A 650 g hand control hangs at the left side of a driverless forklift, in a steel tube socket 32 mm outside, 25 mm inside and 40 mm long, with an 18 mm slot facing outwards for its 16 mm cord. Design the bracket under this socket: the socket's foot is centred 46 mm out from the body wall and 33 mm above two M6 threads, which are 32 mm apart in the wall, and the socket leans 8° outwards at the top. The cord leaves downwards and must slip out sideways with the control; a careless tug may pull down with 300 N. The truck is built 150 times a year.

One strip of S235, 60 mm wide and 5 mm thick, does the job with a single bend. Its upright leg screws to the wall, and its shelf slopes down by 8°, so that the socket stands square on it and can be welded on without a wedge.

A 300 N tug at 46 mm gives 14 N·m. In a 60 × 5 mm section that is 55 MPa, and 71 MPa across the two screw holes, so no gusset is needed.

The shelf has a 25 mm hole to match the socket's bore, and an 18 mm slot from there to its outer edge. With the socket's own slot this makes one open path: the fitter lifts the control and takes its cord out sideways, with the plug still connected. The wall holes are 6.6 mm for M6. Laser and press brake need no tool of their own for 150 pieces.

The part in OpenSCAD (millimetres):

```openscad
/*
Pendant holder: the bracket under the hand control's socket.

Drawn at its place on the truck: the wall's face is at x = -410, with -x outwards; y is up, with the
two threads at y = 655; z runs along the wall, with z = 0 midway between the threads.
*/

$fn = 96;
eps = 0.01;

SIDES = [1, -1];
CLEAR_6 = 6.6;  // ISO 273, medium

BODY_HALF = 410;
PENDANT_AT = [-462, -515, 728];
PENDANT_TILT = 8;
SOCKET = [32, 3.5];
SOCKET_LONG = 40;
HOLDER_T = 5;
SOCKET_SLOT = 18;
HOLDER_SCREWS = [for (s = SIDES) [PENDANT_AT[1] + s * 16, 655]];
HOLDER_WIDE = 60;
HOLDER_REACH = 45;  // from the socket's axis to the free end

along = [cos(PENDANT_TILT), sin(PENDANT_TILT)];
up = [-sin(PENDANT_TILT), cos(PENDANT_TILT)];
seat = [PENDANT_AT[0], PENDANT_AT[2]] - SOCKET_LONG * up;
knee = seat[1] + (-BODY_HALF - seat[0]) * tan(PENDANT_TILT);

function slant(run, angle) = run * tan(angle);

function arc(centre, r, from, to, steps = 32) =
    [for (i = [0 : steps])
        let (a = from + (to - from) * i / steps)
        centre + r * [cos(a), sin(a)]];

// The section of the bent sheet, t thick, with inside radius r.
module strip(t, r) {
    outer = r + t;
    bend = [-BODY_HALF - outer,
            knee - slant(outer, PENDANT_TILT) - outer / cos(PENDANT_TILT)];
    foot = HOLDER_SCREWS[0][1] - 15;
    tip = seat - HOLDER_REACH * along;

    polygon(concat(
        [[-BODY_HALF, foot]],
        arc(bend, outer, 0, 90 + PENDANT_TILT),
        [tip, tip - t * up],
        arc(bend, r, 90 + PENDANT_TILT, 0),
        [[-BODY_HALF - t, foot]]
    ));
}

module screw_holes() {
    for (p = HOLDER_SCREWS)
        translate([-BODY_HALF - HOLDER_T - eps, p[1], p[0] - PENDANT_AT[1]])
            rotate([0, 90, 0])
                cylinder(d = CLEAR_6, h = HOLDER_T + 2 * eps);
}

// The socket's hole, with a slot out to the free end.
module socket_cut() {
    translate([seat[0], seat[1], 0])
        rotate([0, 0, PENDANT_TILT])
            rotate([-90, 0, 0])
                translate([0, 0, -HOLDER_T - eps])
                    linear_extrude(HOLDER_T + 2 * eps) {
                        circle(r = SOCKET[0] / 2 - SOCKET[1]);
                        translate([-50, -SOCKET_SLOT / 2])
                            square([50, SOCKET_SLOT]);
                    }
}

module holder() {
    difference() {
        linear_extrude(HOLDER_WIDE, center = true)
            strip(HOLDER_T, HOLDER_T);
        screw_holes();
        socket_cut();
    }
}

holder();
```
